- Six motor speed controllers in a sealed underwater tube give off 18 W together. This part holds them and leads the heat to the stern flange, which the sea cools. Their rise over the water should stay under 50 K.
- Datum: the tube's axis and the flange's inner face.
- Each controller is 7 x 34 x 17 mm. The plug ends must stop 35 mm ahead of the flange, with open room behind for plugs, cables and fingers.
- The flange is a ring with an 86 mm bore. It has two M3 threads on a 92 mm circle, 10 degrees below the horizontal, one on each side.
- An equipment shelf lies above, its underside 2 mm below the axis. Two M3 screws come down through it, 36 mm either side and 52 mm ahead of the flange.
- The tube is 104 mm inside.
- Dry air, 40 a year.

Heat must travel 35 mm past the plugs to reach the flange, so the part is a comb with two rails. It is milled from 6061-T6 bar and left bare.

Six slots at 11 mm pitch are 7.5 mm wide, which leaves 0.25 mm a side for thermal silicone and 3.5 mm of metal between controllers. The floor is 3 mm thick. Each rail is 6.5 mm wide and 20.25 mm high: 0.035 / (167 x 0.0065 x 0.02025) = 1.6 K/W, or 0.8 for both. With bedding and joints I estimate 2.2 K/W, 40 K at 18 W, still to be measured.

Between the rails 69 mm stay open for the plugs. Ears, 5 mm thick, reach out to the flange's screws. They are only 12 mm high, because at full height their lower corners would touch the round tube. They also pass most of the heat: the rails' ends lie largely over the flange's bore, and rail and ear together touch its ring on about 97 mm² a side. Two M3 threads in the top help to carry the shelf.

The part in FreeCAD (millimetres):

```python
"""Controller bar."""

import math
import FreeCAD as App
import Part
from FreeCAD import Vector

SIDES = ENDS = (-1, 1)  # starboard and port; bow and stern
PITCH = {2: 0.4, 2.5: 0.45, 3: 0.5, 4: 0.7, 5: 0.8, 6: 1, 10: 1.5}
CLEAR = {2: 2.4, 2.2: 2.5, 2.5: 2.9, 2.9: 3.3, 3: 3.4, 4: 4.5, 5: 5.5}


def circle_of(d, count, start=0):
    return [(d / 2 * math.cos(a), d / 2 * math.sin(a)) for a in (math.radians(start + 360 * k / count) for k in range(count))]


def mirrored(points):
    return [(side * x, y) for side in SIDES for x, y in points]


MAIN_FRONT, MAIN_LENGTH = -146, 298
SPIGOT = 22
TRAY_CIRCLE = 92
BAR_SCREWS = mirrored(circle_of(TRAY_CIRCLE, 1, -10))
TRAY_T = 4
TRAY_Y = (MAIN_FRONT + SPIGOT + 2, MAIN_FRONT + MAIN_LENGTH - SPIGOT)
ESC, ESC_Y, ESC_PITCH, ESC_BED, ESC_SCREW_X = (7, 34, 17), 78, 11, 0.25, 36
BAR_HALF, BAR_FLOOR, BAR_RAIL, BAR_EAR, BAR_EAR_ROOT, BAR_THREAD = 41, 3, 6.5, (49.5, 5, 12), 1.6, 8  # ear: reach, thickness, height
ESC_X = [ESC_PITCH * (k - 2.5) for k in range(6)]


def symmetric(half, bottom, top):
    """A prism from half its corners (x, y, radius), mirrored about x = 0."""
    corners = half + [(-x, y, radius) for x, y, radius in reversed(half)]
    points = [Vector(x, y, bottom) for x, y, _ in corners]
    prism = Part.Face(Part.makePolygon(points + points[:1])).extrude(Vector(0, 0, top - bottom))
    for x, y, radius in half:
        if radius:
            places = [Vector(side * x, y, (bottom + top) / 2) for side in SIDES]
            edges = [e for e in prism.Edges if any(e.CenterOfMass.distanceToPoint(p) < 1e-4 for p in places)]
            prism = prism.makeFillet(radius, edges)
    return prism


def block(x, y, z):
    """A box between pairs of coordinates."""
    return Part.makeBox(abs(x[1] - x[0]), abs(y[1] - y[0]), abs(z[1] - z[0]), Vector(min(x), min(y), min(z)))


def on_top(points, z):
    """The places of the holes' mouths, each with the way out of the work."""
    return [(Vector(x, y, z), Vector(0, 0, 1)) for x, y in points]


def toward_bow(points, y):
    return [(Vector(x, y, z), Vector(0, -1, 0)) for x, z in points]


def holes(places, d, depth):
    return [Part.makeCylinder(d / 2, depth, point, way * -1) for point, way in places]


def drilled_depth(size, thread):
    return thread + 2 * PITCH[size]


def tapped(places, size, thread):
    """Blind threads, with the core hole running on below them."""
    return holes(places, size, thread) + holes(places, size - PITCH[size], drilled_depth(size, thread))


ESC_Z = -TRAY_T / 2 - ESC[2] - ESC_BED
ESC_SCREWS = mirrored([(ESC_SCREW_X, ESC_Y)])


def make_esc_bar():
    """A comb in which the speed controllers are bedded. Two rails lead their heat to the stern flange and so to the water: 2.2 K/W, or 40 K at 18 W.

    z = 0 is the tube's axis and y = 130 the flange's inner face; the bow lies toward -y.
    """
    (front, back), rear, top = (ESC_Y + end * ESC[1] / 2 for end in ENDS), TRAY_Y[1], -TRAY_T / 2
    (reach, ear, height), bottom, inner, slot = BAR_EAR, ESC_Z - BAR_FLOOR, BAR_HALF - BAR_RAIL, ESC[0] / 2 + ESC_BED
    half = [(BAR_HALF, front, 1), (BAR_HALF, rear - ear, BAR_EAR_ROOT), (reach, rear - ear, 0), (reach, rear, 0), (inner, rear, 0), (inner, back, 3.2)]
    bar = symmetric(half, bottom, top)
    for side in SIDES:
        bar = bar.cut(block((side * BAR_HALF, side * reach), (back, rear), (bottom, top - height)))
    for x in ESC_X:
        bar = bar.cut(block((x - slot, x + slot), (front, back), (ESC_Z, top)))
    for hole in tapped(on_top(ESC_SCREWS, top), 3, BAR_THREAD):
        bar = bar.cut(hole)
    for hole in holes(toward_bow(BAR_SCREWS, rear - ear), CLEAR[3], ear):
        bar = bar.cut(hole)
    return bar.removeSplitter()


result = make_esc_bar()
Part.show(result)
```
